This piece joins a drone's fuselage to the wing beneath it, and is the floor of the parachute's bay. The fuselage tube has a 157 mm bore and is open below where the wing lies; x runs forward from the wing's leading edge, y and z from the tube's axis. Walls close the bay at x = -25.5 and -336. A spruce sill runs along each side of the tube, from y = ±72 out to its wall and from z = -7 to 7. The wing has four M6 bolts from below at x = -70 and -235, y = ±34, with round seats of 14.4 mm (the rear ones 1.2 mm longer along x) whose faces are at z = -66. The wing's upper surface rises to about z = -47. The pack is 108 mm wide and 250 mm long, and its four cords may pull 1,230 N in all, at worst on two of them. Power and signal leads up to 5.5 mm thick must pass the pack on both sides without touching it. We make 40 aircraft a year.

Cords and wing bolts should meet in the same solid piece, so that the parachute's pull doesn't cross a glued skin. Two cross beams, 40 mm wide, stand over the bolt lines. Each has two 14 mm bosses that reach down into the wing's seats and hold M6 inserts.

The beams' raised ends carry 6 mm eyes for the cords. With 615 N on one eye and 3.5 mm of wall on its inner side, shear is 615/(2 × 40 × 3.5) = 2.2 MPa, low for nylon. Bending sets the beams' width: the eye stands 28 mm outside its bolt, and the front beam is the shallower one. At 22 mm wide it would be 11.1 mm deep and bear 615 × 28/(22 × 11.1²/6) = 38 MPa, where sintered PA12 breaks at about 48 MPa. A margin of 1.3 is too little for a parachute's jerk. At 40 mm, which still clears the floor's windows, it is 10.4 mm deep and bears 615 × 28/(40 × 10.4²/6) = 24 MPa, half the breaking strength.

The floor is 3 mm thick with three windows to save weight, and curved 3.8 mm side walls bond to the tube. Along each side runs a channel 13.8 mm high for the leads. It is open outward, and the tube closes it. Sintered PA12 makes the curves, channels and bosses together without a mould.

CAD program (CadQuery, mm):

```python
"""Wing saddle. The floor of the parachute's bay, with a conduit along each side. Two cross beams take the wing bolts, and in their ends the four legs of the bridle."""

import math
import cadquery as cq

AXIS_Z = 310  # height of the fuselage's axis
GLUE_LINE = 0.1
THICK_PLY = 6
WING_Z = 228
CHORD = 400
CROWN = 0.088  # depth above the chord, as a share of it
EDGE = 0.5  # half the thickness of a trailing edge
BOLT_XS = (-70, -235)
BOLT_Y = 34
BOLT_BOSS = 14
BOLT_SEATS = (-4, 16)
BODY_R = 80
BODY_WALL = 1.5
INSIDE_R = BODY_R - BODY_WALL - GLUE_LINE
BULKHEAD_X = -23.5
REAR_FRAME_X = -339
BULKHEAD = 4
FLOOR_Z = -42
FLOOR = 3
SADDLE_WALL = 3.8
CONDUIT_Y, CONDUIT_Z, CONDUIT_WALL = 64, (-22.5, -8.7), 1.5  # keeps the leads out of the parachute's bay


def across(x):
    """The plane of a fuselage frame: its x is the aircraft's y, its y is up."""
    return cq.Workplane("YZ", origin=(x, 0, 0))


def block(x0, x1, y0, y1, z0, z1):
    return cq.Workplane("XY").box(x1 - x0, y1 - y0, z1 - z0, centered=False).translate((x0, y0, z0))


def fullness(s):
    """NACA four-digit thickness at a share of the chord, 1 at its greatest."""
    return 2.969 * math.sqrt(s) - 1.26 * s - 3.516 * s**2 + 2.843 * s**3 - 1.036 * s**4


def over_wing(x):
    """Height of a frame's foot where it stands on the wing."""
    s = -(x + THICK_PLY / 2) / CHORD
    return WING_Z - AXIS_Z + CROWN * CHORD * fullness(s) + EDGE * s + 0.8


def insert_hole(body, seats, size, length):
    """The seat of a heat-set insert, with room for the screw's tip."""
    body = body.cut(seats.circle((size + 1) / 2).extrude(length))
    return body.cut(seats.circle((size + 0.4) / 2).extrude(length + 4))


BEAM, BEAM_RISE, SADDLE_RISE, BRIDLE_EYE = 40, 6, 18, (62, -33)  # the beams are this wide because the bridle bends them

front, back = BULKHEAD_X - BULKHEAD / 2 - GLUE_LINE, REAR_FRAME_X + THICK_PLY / 2 + GLUE_LINE
seat = WING_Z - AXIS_Z + BOLT_SEATS[1]

inside = across(back).circle(INSIDE_R).extrude(front - back)
room = (
    across(back)
    .circle(INSIDE_R - SADDLE_WALL)
    .extrude(front - back)
    .intersect(block(back, front, -90, 90, FLOOR_Z, 0))
)
part = inside.intersect(block(back, front, -90, 90, FLOOR_Z - FLOOR, FLOOR_Z + SADDLE_RISE)).cut(room)

conduit = (
    block(back, front, CONDUIT_Y - CONDUIT_WALL, 90, CONDUIT_Z[0] - CONDUIT_WALL, CONDUIT_Z[1] + CONDUIT_WALL)
    .edges("|X")
    .fillet(3.5)
    .cut(block(back, front, CONDUIT_Y, 95, *CONDUIT_Z).edges("|X").fillet(2))
    .intersect(inside)
)
part = part.union(conduit).union(conduit.mirror("XZ"))

for x0, x1 in ((-140, -92), (-212, -160), (-305, -258)):
    part = part.cut(block(x0, x1, -36, 36, FLOOR_Z - FLOOR, FLOOR_Z).edges("|Z").fillet(12))

for x in BOLT_XS:
    x0, x1 = x - BEAM / 2, x + BEAM / 2
    foot = max(over_wing(x0), over_wing(x1)) + 0.5
    eyes = (
        across(x0)
        .pushPoints([(side * BRIDLE_EYE[0], BRIDLE_EYE[1]) for side in (1, -1)])
        .circle(6 / 2)
        .extrude(BEAM)
    )
    beam = (
        across(x0)
        .circle(INSIDE_R - 1)
        .extrude(BEAM)
        .intersect(block(x0, x1, -90, 90, foot, FLOOR_Z + SADDLE_RISE))
        .cut(block(x0, x1, -55.5, 55.5, FLOOR_Z + BEAM_RISE, 0).edges("|X").fillet(6))
        .cut(eyes)
    )
    seats = cq.Workplane("XY", origin=(x, 0, seat)).pushPoints([(0, BOLT_Y), (0, -BOLT_Y)])
    part = part.union(beam).union(seats.circle(BOLT_BOSS / 2).extrude(FLOOR_Z - seat))
    # a fresh set of points for the holes
    seats = cq.Workplane("XY", origin=(x, 0, seat)).pushPoints([(0, BOLT_Y), (0, -BOLT_Y)])
    for d, depth in ((6 + 1, 12), (6 + 0.4, 12 + 4)):
        tools = (
            cq.Workplane("XY", origin=(x, 0, seat))
            .pushPoints([(0, BOLT_Y), (0, -BOLT_Y)])
            .circle(d / 2)
            .extrude(depth)
        )
        part = part.cut(tools)

result = part
```
